We need the shaft that joins a gearmotor to a 320 mm wheel on a small indoor robot. All places are measured outward from the inboard face of its bearings.

- Two 6004 bearings, 20 mm bore, fill 0 to 24 mm.
- The wheel's hub fills 24 to 57 mm. It has a 20 mm bore and a keyway for a 6 x 6 x 25 key, and must come off outward after removing one screw.
- The gearhead's 12 mm shaft ends at -3.5 mm. Its 4 mm key runs from -24 to -7 mm and stands 1.5 mm proud. The motor must slide in and out along the axis.
- The gearhead's face is at -33 mm; its mounting plate takes the first 6 mm.
- The bore round the inboard end is 36 mm.
- Peak torque 11.3 N m; 430 N of weight at 36 mm.
- Twenty are made each year.

Torque enters through a small key and leaves through a larger one, so the material is C45 steel, turned, with both keyways milled in one setting.

The inboard head is 27 mm across and 25 mm long. Its 12.02 mm bore, 23 mm deep, centres the gearhead's shaft. A 4 mm slot, open at the end, lets the key slide in with the motor. At peak the key presses with 11.3 / 0.00675 = 1,670 N on 1.5 x 17 mm, or 66 MPa, which C45 takes easily.

The head's shoulder stops the bearings. Their seat is 20.01 mm for a tight fit, and the wheel's seat 19.97 mm so that the hub slides. The axle ends 0.5 mm inside the hub's outer face, so a washer under an M8 end screw clamps the hub and not the shaft. The wheel's keyway is 3.5 mm deep and leaves 2.5 mm over the M8 thread.

The part in CadQuery (millimetres):

```python
"""Axle. The gearhead's key lies in the open slot of its head. z runs outward from the head's free end, which lies 25 mm inboard of the bearings' inboard face."""

import math
import cadquery as cq

PITCH = {2: 0.4, 2.5: 0.45, 3: 0.5, 4: 0.7, 5: 0.8, 6: 1, 8: 1.25}
LEAD_IN = 0.5
WHEEL_BEARING = (20, 42, 12)
GEARHEAD_SHAFT = 12
GEARHEAD_KEY = 4
AXLE_HEAD, WHEEL_HUB = 25, 33
AXLE_OUT = [(27, AXLE_HEAD), (20.01, 2 * WHEEL_BEARING[2]), (19.97, WHEEL_HUB - 0.5)]
AXLE_IN = [(GEARHEAD_SHAFT + 0.02, 23)]
AXLE_SLOT, AXLE_SLOT_FLOOR, AXLE_TAP = 21, 4, 16
WHEEL_KEY, WHEEL_KEY_Z, WHEEL_KEY_DEPTH = (6, 6, 25), 65, 3.5  # DIN 6885 A


def tan(degrees):
    return math.tan(math.radians(degrees))


def turn(points):
    """Revolves a (radius, z) profile about z."""
    return cq.Workplane("XZ").polyline(points).close().revolve(360, (0, 0), (0, 1))


def tap_blind(z, d, depth):
    """A thread, and the core hole that runs three pitches further. It ends in the drill's point."""
    core = (d - PITCH[d]) / 2
    end = z - depth - 3 * PITCH[d]
    return turn(
        [
            (0, z),
            (d / 2, z),
            (d / 2, z - depth),
            (core, z - depth),
            (core, end),
            (0, end - core / tan(59)),
        ]
    )


def keyway(key, z, radius, depth):
    """A seat with round ends on the +x side of a shaft."""
    return (
        cq.Workplane("YZ")
        .workplane(offset=radius - depth)
        .center(0, z)
        .slot2D(key[2], key[0], 90)
        .extrude(radius)
    )


length = sum(step for _, step in AXLE_OUT)
head, seat, hub = (d / 2 for d, _ in AXLE_OUT)
hub_z = length - AXLE_OUT[2][1]
bore, bore_depth = AXLE_IN[0][0] / 2, AXLE_IN[0][1]

axle = (
    turn(
        [
            (bore + LEAD_IN, 0),
            (head - LEAD_IN, 0),
            (head, LEAD_IN),
            (head, AXLE_HEAD - LEAD_IN),
            (head - LEAD_IN, AXLE_HEAD),
            (seat, AXLE_HEAD),
            (seat, hub_z - LEAD_IN),
            (hub, hub_z),
            (hub, length - LEAD_IN),
            (hub - LEAD_IN, length),
            (0, length),
            (0, bore_depth),
            (bore, bore_depth),
            (bore, LEAD_IN),
        ]
    )
    .cut(keyway((GEARHEAD_KEY, 0, 2 * AXLE_SLOT), 0, head, head - AXLE_SLOT_FLOOR))
    .cut(keyway(WHEEL_KEY, WHEEL_KEY_Z, WHEEL_BEARING[0] / 2, WHEEL_KEY_DEPTH))
    .cut(tap_blind(length, 8, AXLE_TAP))
)

result = axle
```
